A rack pinion and its hub sit on the end of a gear unit's shaft. One screw must hold both; this part spreads its force.

What it has to do:
- Lie in a recess in the pinion's front, 50.4 mm across and 8 mm deep, and stay flush with the pinion's face.
- Press on the recess's floor, outside the pinion's 42 mm bore with its 0.5 mm chamfer. The bore's keyway, 12 mm wide, cuts through the floor out to 24.3 mm radius. The hub ends 0.5 mm below that floor and must not be touched.
- Take a countersunk M10 x 30 screw (ISO 10642) on the axis, whose head must not stand out. The shaft's thread starts 14.5 mm behind the pinion's face.
- Carry 10 kN of screw force. The straight teeth add no thrust.
- Come out easily for service, in dusty halls.

3,000 a year are needed.

The recess sets the outline: I make the disc 49.6 mm across, so that it drops in and out with 0.4 mm of room all round, and 8 mm thick, so that it ends flush. It is turned and countersunk on the bar, parted off and faced on its back.

The outer edge has a 0.5 mm chamfer. The disc then bears on a ring from 21.5 to 24.3 mm radius, on the pinion alone. The keyway breaks this ring at one place and leaves about 370 mm², so the screw force presses on it with 27 MPa, which is little for steel.

The countersink is 22.4 mm wide at the face and narrows to a 10.5 mm hole, so the head sinks in fully. Between the head and the bearing ring the disc bends. Half the screw force on a mean lever of 9.4 mm gives 47 N m. If I count only the metal outside the countersink, 290 mm³ of section modulus, the stress is about 160 MPa. C45 bar carries that without heat treatment.

The part in CadQuery (millimetres):

```python
"""End disc."""

import cadquery as cq

LEAD = 0.5  # lead-in chamfer
CLEARANCE = {3: 3.4, 4: 4.5, 6: 6.6, 10: 10.5}
DISC_D = 49.6
DISC_THICK = 8
SINK_D = 22.4

end = (
    cq.Workplane("XY")
    .circle(DISC_D / 2)
    .extrude(DISC_THICK)
    .edges("%CIRCLE")
    .chamfer(LEAD)
    .faces("<Z")
    .workplane(origin=(0, 0, 0))
    .cskHole(CLEARANCE[10], SINK_D, 90)  # for an ISO 10642 M10 head
)

result = end
```
